Twelve battery cells stand upright in a small quadcopter, and this part holds their upper ends and shelters them from rain. The cells are 21.2 mm in diameter, at x ±11.3 mm in six rows 23.4 mm apart. Measured from their top faces, copper links reach 2.0 mm up, and foam strips 2 mm thick lie on the links and should be squeezed by about 30%. Three posts, 5 mm in diameter with M3 threads, end 0.2 mm below the cell tops at x 0, y 0 and ±46.8. Round each post lies one link, 32.6 mm wide in x and 33.4 mm in y, with a window of 12.6 by 13.4 mm. Once this part is on, the screws of the craft's four arms are driven from above at x ±27, y ±25.7. In a 5 g jolt the pack pulls sideways with 41 N, about half of it at this end. The yearly need is 30,000.

A stiff, light lid over live copper has to insulate, so I mould it in PA6-GF30. The 1.5 mm roof lies 3.4 mm above the cells and leaves the foam 1.4 mm.

The skirt reaches 12 mm down the cells with 0.3 to 0.4 mm of play. It is only about 1.0 to 1.2 mm thick, so twelve ribs between neighbouring cells stiffen it. They are hollow, which keeps their walls near the skirt's thickness and avoids sink marks. Each is opened at the rim by a slot 4.4 mm wide with a flared mouth.

Three wells sink the screw heads below the roof and leave 2.3 mm of plastic under them. A shallow socket below each well finds its post as the cap goes on. A chamfer inside the rim guides the cells in. Roof, skirt and ribs all draw along one axis, so the mould needs no slides. Two flat tabs stand out on each side.

CAD program (build123d, mm):

```python
"""Cap, the way up it is fitted. z = 0 is the craft's floor; the cells' top faces lie at z = 91.3."""

from build123d import *

DRAFT = 0.5
WALL, INSIDE_R = 1.5, 0.5
ON_BASE = (Align.CENTER, Align.CENTER, Align.MIN)
HANGING = (Align.CENTER, Align.CENTER, Align.MAX)
PITCH = 22.6
PAIRS, PITCH_Y = 6, 23.4
ROW_X = PITCH / 2
END_Y = PITCH_Y * (PAIRS - 1) / 2
PAIR_Y = [k * PITCH_Y - END_Y for k in range(PAIRS)]
GAP_Y = [y + PITCH_Y / 2 for y in PAIR_Y[:-1]]
TIE_D = 5
TIE_LENGTH = 70
TIE_Y = GAP_Y[::2]
DECK_Z = 19.6
DECK_T = 1.5
CAP_RIM, CAP_TOP = 79.2, 96.2
DECK_TOP = DECK_Z + DECK_T
TIE_TOP = DECK_TOP + TIE_LENGTH
CAP_R = 12.1
POCKET_R = 10.9
LEAD_IN = 0.4
FLUTE_R, FLUTE_BORE, FLUTE_OUT = 3.2, 2, 8.5  # hollow ribs that stand between neighbouring cells
SLOT_W, SLOT_LENGTH, SLOT_FLARE = 4.4, 8, 0.8
CAP_TAB_X, CAP_TAB_T, CAP_TAB_Z, CAP_EDGE = 26.8, 1.3, 94.2, 1.9
CAP_TAB_LENGTH, CAP_TAB_Y = 20, 39.5  # clear of the arm screws' driver
WELL_D, WELL_DEPTH = 6.4, 2.8
M3_CLEAR = 3.4
SIDE_FLUTES = [Location((side * ROW_X, y), 90 - 90 * side) for side in (1, -1) for y in GAP_Y]
END_FLUTES = [Location((0, side * END_Y), 90 * side) for side in (1, -1)]


def level(z, way=1):
    """A level plane that looks up, or down if way is -1."""
    return Plane((0, 0, z), x_dir=(1, 0, 0), z_dir=(0, 0, way))


def plan(z, radius, way=1):
    """The outline round the pack, at that radius from the corner cells' axes."""
    with BuildSketch(level(z, way)) as outline:
        RectangleRounded(2 * (ROW_X + radius), 2 * (END_Y + radius), radius)
    return outline.sketch


def pocket(outline, depth):
    """A drafted pocket with a radius round its floor."""
    way = outline.faces()[0].normal_at()
    with BuildPart() as room:
        extrude(outline, amount=depth, taper=DRAFT)
        fillet(room.faces().sort_by(Axis((0, 0, 0), way))[-1].edges(), INSIDE_R)
    return room.part


def u_shape(radius, legs):
    """A half round about the origin, with legs toward +x."""
    with BuildSketch() as outline:
        with BuildLine():
            Polyline((0, -radius), (legs, -radius), (legs, radius), (0, radius))
            ThreePointArc((0, radius), (-radius, 0), (0, -radius))
        make_face()
    return outline.sketch


def flutes(places, z, radius, reach, way=1):
    """A U between each two outer cells, open toward the wall."""
    with BuildSketch(level(z, way)) as outline:
        with Locations(*places, *END_FLUTES):
            with Locations((FLUTE_OUT, 0)):
                add(u_shape(radius, reach - FLUTE_OUT))
    return outline.sketch


def wall_slot(place, rim, way):
    """The flared slot that opens a flute at the rim; way is 1 if it runs up from there."""
    half = SLOT_W / 2
    with BuildSketch(Plane(place * Plane.YZ.offset(POCKET_R - 0.1).location)) as outline:
        with BuildLine():
            side = [(half + SLOT_FLARE, rim - way), (half + SLOT_FLARE, rim), (half + 0.1, rim + way * 1.8), (half, rim + way * (SLOT_LENGTH - half))]
            Polyline(*[(-u, v) for u, v in side[::-1]], *side)
            ThreePointArc(side[-1], (0, rim + way * SLOT_LENGTH), (-half, side[-1][1]))
        make_face()
    return outline.sketch


def rim_lead_in(z, radius, way):
    """The chamfer round the mouth of a pocket that runs that way from z."""
    with BuildPart() as funnel:
        extrude(plan(z, radius + LEAD_IN, way), amount=3 * LEAD_IN, taper=30)
    return funnel.part


roof = CAP_TOP - WALL
with BuildPart() as cap:
    extrude(plan(CAP_TAB_Z, CAP_R), amount=CAP_TOP - CAP_TAB_Z, taper=DRAFT)
    fillet(cap.edges().group_by(Axis.Z)[-1], CAP_EDGE)
    extrude(plan(CAP_TAB_Z, CAP_R, -1), amount=CAP_TAB_Z - CAP_RIM, taper=DRAFT)
    with BuildSketch(level(CAP_TAB_Z)):
        with GridLocations(1, 2 * CAP_TAB_Y, 1, 2):
            RectangleRounded(2 * CAP_TAB_X, CAP_TAB_LENGTH, 3)
    extrude(amount=CAP_TAB_T, taper=2)
    depth = roof - CAP_RIM
    add(pocket(plan(CAP_RIM, POCKET_R + 0.1), depth), mode=Mode.SUBTRACT)
    add(rim_lead_in(CAP_RIM, POCKET_R, 1), mode=Mode.SUBTRACT)
    extrude(flutes(SIDE_FLUTES, roof, FLUTE_R, POCKET_R + 0.6, -1), amount=depth, taper=DRAFT)
    extrude(flutes(SIDE_FLUTES, CAP_RIM, FLUTE_BORE, POCKET_R + 0.05), amount=depth, taper=DRAFT, mode=Mode.SUBTRACT)
    for place in END_FLUTES + SIDE_FLUTES:
        extrude(wall_slot(place, CAP_RIM, 1), amount=3, dir=place.x_axis.direction, mode=Mode.SUBTRACT)
    # wells for the ties' screws, each with a socket under it
    with Locations(*[(0, y, TIE_TOP - 1.2) for y in TIE_Y]):
        Cone(WELL_D / 2 + 1.1, WELL_D / 2 + 1.4, roof - TIE_TOP + 1.2, align=ON_BASE)
        Cone(TIE_D / 2 + 0.5, TIE_D / 2 + 0.1, 1.2, align=ON_BASE, mode=Mode.SUBTRACT)
        Cylinder(M3_CLEAR / 2, CAP_TOP - TIE_TOP, align=ON_BASE, mode=Mode.SUBTRACT)
    with Locations(*[(0, y, CAP_TOP) for y in TIE_Y]):
        Cone(WELL_D / 2 - 0.1, WELL_D / 2, WELL_DEPTH, align=HANGING, mode=Mode.SUBTRACT)

result = cap.part
```
